- Leads the cables out of a robot joint's hollow centre onto its drive board. 600 a year.
- Datum: the joint axis and the board's top face.
- Board: 1.6 mm thick, with a 17 mm hole on the axis. It carries parts up to 2 mm high from 10 mm outwards.
- A tube with a 14 mm bore ends 2 mm under the board and turns ±175° against it.
- Trunk: a 5 mm sleeve of loose cores. It rises through the hole, bends at 16 mm radius and runs toward −y, 6 mm above the board, to a plug 16 mm wide. Its twist must not reach the plug.
- Coax jack: 3.5 mm across, 10 mm long, lying radially at 30° from +x, 6 mm above the board, from 10.5 mm outwards. It is plugged and unplugged in service.
- Warm, dry, no oil.

Three jobs meet in a 17 mm hole: a smooth edge for cables that twist, a grip on the trunk and a seat for the coax jack. I print all three as one piece in PA12, whose toughness suits snap fits, and glue it to the board.

A 1.2 mm sleeve lines the hole and leaves 14.4 mm open. Its upper edge is rounded by 1.2 mm where cables rub. The collar is left off on the −y side, where the plug must pass.

The clip lies inside the hole, so it takes no room over the board. Its groove follows the trunk's 16 mm bend and is 4.7 mm across. It therefore squeezes the 5 mm sleeve by 0.3 mm and stops the twist there.

For the coax, an arm bridges the board's parts at 2.2 mm height. The jack snaps from above between two thin jaws, whose mouth is 2.9 mm wide for a 3.5 mm jack.

Alone, the arm is too limp for that. It is 1.2 mm thick and clears the parts by 0.2 mm, which it would lose at under 2 N; pressing the jack in takes about 7 to 10 N, so the arm would bear on the parts. A foot under the jaws therefore carries the push, 5 x 5.3 mm and 2.2 mm high, glued to the board. I ask the board's designer to keep a patch of 6 x 6.3 mm bare for it, from 14 to 20 mm out along the jack's line.

The jaws don't hold the jack lengthwise: their bore is 3.5 mm too. A wall behind them stops it from sliding inwards when its plug is pushed on or its cable pulls. The wall's slot lets the jack's 2.2 mm crimp barrel through, but not the shoulder of its body. A plug goes on with about 15 N; on the 0.8 mm² where shoulder and wall meet, that is 19 MPa, and PA12 bears over 40.

Nothing holds the jack against an outward pull: its body is smooth, and the plug, which is as wide, meets its end. To unplug it in service, lift jack and plug out together, part them in the fingers, and press the jack back in.

CAD program (OpenSCAD, mm):

```openscad
// Large cable guide. z runs up the joint axis; the board's top face is at z = 70.6.

$fn = 96;
eps = 0.01;

BOARD_T = 1.6;
TRUNK_RISE = 6;
TRUNK_GRIP = 0.3;  // the cable guide's clip: how far it squeezes the trunk,
TRUNK_CLIP_T = 2.6;  // and its thickness
COAX_TURN = 30;
MMCX_D = 3.5;
MMCX_JACK = 10;
BARREL_D = 2.2;  // the jack's crimp barrel, behind the shoulder of its body
BARREL_L = 3;

board = 69;  // underside of the board
tube_bore = 14;  // cable tube
cable = 5;
bend = 3.2 * cable;  // the trunk's radius, from the cable tube to its plug
trunk_y = (tube_bore - cable) / 2 - 0.8;  // it leaves the cable tube here, to swing wide of the guide
clip_y = trunk_y - bend + sqrt(pow(bend, 2) - pow(bend - TRUNK_RISE, 2));  // and comes up through the board here
jack_r = tube_bore / 2 + 3.5;  // the coax jack begins here

top = board + BOARD_T;
hole = tube_bore + 3;
mouth = tube_bore + 0.4;
wide = cable + 3;
root = hole / 2 - 0.5;
tip = jack_r + MMCX_JACK - 1;
across = MMCX_D + 1.8;
axis = top + TRUNK_RISE;
jaws = clip_y + 0.35 * cable;
stop = jack_r + BARREL_L - 0.1;  // the jack's shoulder meets the wall here
round_r = 1.2;  // the collar's height, and the rounding of its mouth

module block(w, l, low, high, x = 0, y = 0) {
    translate([x - w / 2, y - l / 2, low])
        cube([w, l, high - low]);
}

// it lies in the board's hole, under the plug's way, and keeps the trunk's twist from the plug
module clip() {
    difference() {
        translate([0, 0, top - TRUNK_CLIP_T])
            linear_extrude(TRUNK_CLIP_T)
                intersection() {
                    translate([-wide / 2, jaws - hole])
                        square([wide, hole]);
                    circle(r = (hole - 0.2) / 2);
                }
        translate([0, trunk_y - bend, axis - bend])
            rotate([0, 90, 0])
                rotate_extrude()
                    translate([bend, 0])
                        circle(d = cable - TRUNK_GRIP);
    }
}

// it lines the board's hole
module lining() {
    rotate_extrude()
        translate([mouth / 2, board])
            square([(hole - 0.2 - mouth) / 2, BOARD_T]);

    // no collar on the plug's side
    rotate_extrude(angle = 180)
        polygon(concat(
            [
                [mouth / 2 + eps, top - eps],
                [(hole - 0.2) / 2 - eps, top - eps],
                [(hole - 0.2) / 2 - eps, top],
                [(hole + 1.6) / 2, top],
                [(hole + 1.6) / 2, top + round_r]
            ],
            [for (i = [0:24]) let (a = 90 + i * 90 / 24)
                [mouth / 2 + round_r + round_r * cos(a), top + round_r * sin(a)]]
        ));
}

// a bracket reaches over the board's parts; the coax jack snaps between its jaws
module bracket() {
    block(1.5, across, top, top + 2.2 + eps, root + 0.75);
    block(tip - root, across, top + 2.2, top + 3.4, (root + tip) / 2);

    // the jaws, and under them a foot on bare board, which carries the push
    difference() {
        block(5, across, top, axis + 1, tip - 2.5);
        translate([jack_r + BARREL_L, 0, axis])
            rotate([90, 0, 90])
                linear_extrude(MMCX_JACK - BARREL_L) {
                    circle(d = MMCX_D);
                    for (side = [-1, 1])
                        translate([side * (MMCX_D / 2 - 0.6) - 0.6, top + 3.4 - axis - eps])
                            square([1.2, axis - top - 3.4 + eps]);
                }
    }

    // a wall stops the jack inwards; its slot takes the barrel
    difference() {
        block(2, across, top + 3.4 - eps, axis + 1, stop - 1);
        block(2 + 2 * eps, BARREL_D + 0.2, axis - BARREL_D / 2 - 0.1, axis + 1 + eps, stop - 1);
    }
}

union() {
    clip();
    lining();
    rotate([0, 0, COAX_TURN])
        bracket();
}
```
